The gear end housing of a conveyor drum needs a seat inside the steel shell, whose bore is 384 mm, with the seat's face 35 mm in from the shell's end; the housing brings a 330 mm spigot, 14 mm long, and M10 screws on a 352 mm circle, at up to twelve places 30 degrees apart, one of them at 126 degrees. The assembled drive enters through this seat along the axis, and two of its wheels stand out beyond the spigot's bore: one 146 mm across, centred 111 mm from the axis at 126 degrees, and one 156 mm across, centred 91 mm out at 61 degrees, both clockwise from the top seen from outside, and each wanting about 8 mm of clearance. The joint carries 25 kN from the belt and 1,420 N m of drive torque, and 600 are needed a year.

The 146 mm wheel reaches 111 + 73 = 184 mm from the axis. A ring bored out past that would keep less than 8 mm of metal, too little for M10 threads. So the bore stays at 330 mm to centre the spigot, and the wheels get openings of their own.

A gap of 52 degrees, cut right through the ring, passes that wheel with 8 mm at its corners. The other reaches only 170 mm, so a round relief of 173 mm diameter does, and leaves 14 mm of ring outside it. About 248 degrees of unbroken bore remain, enough to centre the housing.

The openings take two of the twelve screw places. The other ten hold by friction about 10 x 30 kN x 0.13 x 0.176 m = 6,900 N m. At 27 mm thick, the ring takes 17 mm of thread in blind holes.

S355 welds well to the shell. The ring is flame-cut and turned, then faced and bored after welding, which would distort finished seats.

The model, in CadQuery:

```python
"""Open end ring."""

from math import acos, cos, degrees, radians, sin
import cadquery as cq

SLIP = 0.05
EDGE = 1
PITCH = {5: 0.8, 6: 1, 8: 1.25, 10: 1.5, 12: 1.75, 16: 2}  # ISO 261 coarse
SHELL_D = 400
SHELL_BORE = 384
RING_BORE, RING_W, RING_THREAD_L = 330, 27, 17
END_SCREWS = 12
END_CIRCLE = 352
HELIX = 13
MODULE_1, INPUT_TEETH, FIRST_WHEEL_TEETH = 2, 14, 75
MODULE_2, COUNTER_TEETH, SECOND_WHEEL_TEETH = 2.5, 31, 55
MODULE_3 = 3
OUTPUT_TEETH = 18
RIM_TEETH = 92
COUNTER_R = MODULE_1 * (INPUT_TEETH + FIRST_WHEEL_TEETH) / 2 / cos(radians(HELIX))
SECOND_CENTRES = MODULE_2 * (COUNTER_TEETH + SECOND_WHEEL_TEETH) / 2 / cos(radians(HELIX))
OUTPUT_R = MODULE_3 * (RIM_TEETH - OUTPUT_TEETH) / 2
COUNTER_ANGLE = 61
OUTPUT_ANGLE = COUNTER_ANGLE + degrees(acos((COUNTER_R**2 + OUTPUT_R**2 - SECOND_CENTRES**2) / (2 * COUNTER_R * OUTPUT_R)))
RING_GAP_ANGLE, RING_GAP_ARC, RING_RELIEF_D = -round(OUTPUT_ANGLE), 52, 173
GEAR_END_ANGLES = [RING_GAP_ANGLE + 360 * k / END_SCREWS for k in range(END_SCREWS) if k not in (0, 2)]  # gap and relief take one screw each


def polar(r, angle):
    return r * cos(radians(angle)), r * sin(radians(angle))


def turned(*corners):
    """A solid turned about z from its closed outline through (r, z) corners."""
    return cq.Workplane("XZ").polyline(corners).close().revolve(360, (0, 0, 0), (0, 1, 0))


def tapped(d, depth):
    """A blind thread from z = 0 downward, drilled three pitches deeper."""
    core_d = round(d - PITCH[d] + 0.01, 1)
    core_depth = depth + 3 * PITCH[d]
    return turned(
        (0, 0),
        (d / 2, 0),
        (d / 2, -depth),
        (core_d / 2, -depth),
        (core_d / 2, -core_depth),
        (0, -core_depth - 0.3 * core_d),
    )


def end_ring():
    bore_r, rim_r = RING_BORE / 2, (SHELL_BORE - SLIP) / 2
    return turned(
        (bore_r + 1.2, 0),
        (rim_r, 0),
        (rim_r, -RING_W + EDGE),
        (rim_r - EDGE, -RING_W),
        (bore_r + EDGE, -RING_W),
        (bore_r, -RING_W + EDGE),
        (bore_r, -3),
    )


def wheel_passage():
    """The gap and the relief by which the two wheels pass the gear end's ring."""
    gap = (
        cq.Workplane("XY")
        .polyline([(0, 0), *[polar(SHELL_D, RING_GAP_ANGLE + side * RING_GAP_ARC / 2) for side in (-1, 1)]])
        .close()
        .extrude(-RING_W)
    )
    relief = (
        cq.Workplane("XY")
        .moveTo(*polar(COUNTER_R, -COUNTER_ANGLE))
        .circle(RING_RELIEF_D / 2)
        .extrude(-RING_W)
    )
    return gap.union(relief)


thread = tapped(10, RING_THREAD_L).val()
threads = (
    cq.Workplane("XY")
    .pushPoints([polar(END_CIRCLE / 2, angle) for angle in GEAR_END_ANGLES])
    .eachpoint(lambda loc: thread.moved(loc))
)

result = end_ring().cut(wheel_passage()).cut(threads)
```
